This part holds the belt drive that moves a robot's saddle, and the whole drive must lift out upward for service. Taking the saddle's top face as datum, the reducer's shaft lies level 61 mm above it; the reducer has a 70 mm spigot and four M6 threads on a 90 mm circle. Two 80 mm idlers sit 77 mm either side of the shaft and 65 mm below it, on M8 posts with 32 mm feet and 14 mm spigots, and lead a fixed belt that runs 45 mm below the datum and pulls with up to 1,260 N. The saddle is 20 mm thick, with an opening 206 x 38 mm under the drive and an M8 thread beyond each end, 224 mm apart; on the belt's side it is joined by an opening 250 x 40 mm for the idlers; 400 a year.

The idler posts come out 4 mm below the saddle's top, so a plate that only stood on the saddle would miss them. I let it hang into the opening, 188 mm wide and ending 0.5 mm short of the saddle's underside, which backs nearly the whole of each post's foot.

Two feet, 20 mm high, rest on the saddle and take M8 screws from above, so reducer, pulley and idlers leave as one unit. The belt pulls 45 mm below the feet: 1,260 x 0.045 = 57 N m, or about 250 N at each screw over 224 mm.

The plate is milled from 15 mm 6061, enough to sink the reducer's screw heads and to thread the posts. The spigot bore and both post seats are cut in the same set-up, which keeps their spacing. The reducer bears on the plate's back and the posts on its front, so shaft and idlers are only as parallel as these two faces, which must be parallel within 0.1 mm. Above the feet the outline tapers to the reducer.

The part in FreeCAD (millimetres):

```python
"""Drive plate. Screwed down from above, so that the drive lifts out with its idlers.

The origin is on the shaft's axis, at the reducer's face; z runs along the shaft and y up, and the saddle's top is y = -61.2."""

import math
import FreeCAD as App
import Part
from FreeCAD import Vector

CLEAR = {3: 3.4, 4: 4.5, 5: 5.5, 6: 6.6, 8: 9, 10: 11, 12: 13.5, 16: 18}
COUNTERBORE = {4: 8.2, 5: 9.5, 6: 11, 8: 14}
LEAD_IN = 0.4
GUIDE_HEIGHT = 36  # HGL25
PAD_T = 5
BELT_PITCH, BELT_BACK, BELT_CORD = 8, 2.2, 0.69  # ISO 13050 H8M
CLAMP_T = 15
FACE_SPIGOT, FACE_CIRCLE, FACE_SCREW = 70, 90, 6  # 750 W servo face
PULLEY_TEETH = 28
IDLER_D = 80
POST_SPIGOT_D = 14
POST_SPIGOT_L = 2
SADDLE_T = 20
SADDLE_TOP = PAD_T + GUIDE_HEIGHT + SADDLE_T
DRIVE_PLATE_T, TRAVERSE_RISE = 15, 105
DRIVE_Z = CLAMP_T + BELT_BACK + TRAVERSE_RISE - SADDLE_TOP
DRIVE_FEET, DRIVE_FOOT_H = (-112, 112), 20

TIP_RADIUS = round(PULLEY_TEETH * BELT_PITCH / math.tau - BELT_CORD, 2)
SPREAD = TIP_RADIUS + BELT_BACK + IDLER_D / 2


def square(a):
    return [(i * a / 2, j * a / 2) for i in (-1, 1) for j in (-1, 1)]


def outline(corners):
    """A face through corners (x, y) or (x, y, radius)."""
    points, ends, edges = [Vector(c[0], c[1], 0) for c in corners], [], []
    for k, corner in enumerate(corners):
        here = points[k]
        back = (points[k - 1] - here).normalize()
        ahead = (points[(k + 1) % len(points)] - here).normalize()
        radius, half = corner[2] if len(corner) > 2 else 0, back.getAngle(ahead) / 2
        reach = radius / math.tan(half)
        middle = here + (back + ahead).normalize() * (radius / math.sin(half) - radius)
        ends.append((here + back * reach, middle, here + ahead * reach))
    for k, (start, middle, end) in enumerate(ends):
        last = ends[k - 1][2]
        if (start - last).Length > 1e-6:
            edges.append(Part.LineSegment(last, start).toShape())
        if (end - start).Length > 1e-6:
            edges.append(Part.Arc(start, middle, end).toShape())
    return Part.Face(Part.Wire(edges))


def drill(places, d, depth, way=Vector(0, 0, -1)):
    """Cylinders that go this way from the places."""
    return [Part.makeCylinder(d / 2, depth, place, way) for place in places]


def counterbore(places, m, through, depth=None):
    return drill(places, CLEAR[m], through) + drill(places, COUNTERBORE[m], depth or m + 0.5)


def turned(profile):
    """Revolves (radius, z) corners about z."""
    points = [Vector(r, 0, z) for r, z in profile]
    face = Part.Face(Part.makePolygon(points + points[:1]))
    return face.revolve(Vector(0, 0, 0), Vector(0, 0, 1), 360)


def spigot_bores(idlers):
    bore = FACE_SPIGOT / 2
    return [turned([(0, 0), (bore + LEAD_IN, 0), (bore, LEAD_IN), (bore, DRIVE_PLATE_T), (0, DRIVE_PLATE_T)])] + \
        drill(idlers, POST_SPIGOT_D, POST_SPIGOT_L + 0.2)


def drive_seat():
    """The spigot bores, bolt holes and idler post threads of a drive, in its frame."""
    idlers = [Vector(side * SPREAD, IDLER_D / 2 - TRAVERSE_RISE, DRIVE_PLATE_T) for side in (-1, 1)]
    face_bolts = [Vector(x, y, DRIVE_PLATE_T) for x, y in square(FACE_CIRCLE / math.sqrt(2))]
    return spigot_bores(idlers) + counterbore(face_bolts, FACE_SCREW, DRIVE_PLATE_T) + drill(idlers, 8, DRIVE_PLATE_T)


half = [(94, 0.5 - SADDLE_T, 6), (94, 0, 6.5), (120, 0), (120, DRIVE_FOOT_H), (96, DRIVE_FOOT_H, 7), (44, DRIVE_Z + 44, 12)]
profile = outline([(side * c[0], c[1] - DRIVE_Z, *c[2:]) for side in (1, -1) for c in half[::side]])
plate = profile.extrude(Vector(0, 0, DRIVE_PLATE_T))
feet = [Vector(x, -DRIVE_Z, DRIVE_PLATE_T / 2) for x in DRIVE_FEET]
for hole in drive_seat() + drill(feet, CLEAR[8], DRIVE_FOOT_H, Vector(0, 1, 0)):
    plate = plate.cut(hole)

result = plate.removeSplitter()
Part.show(result)
```
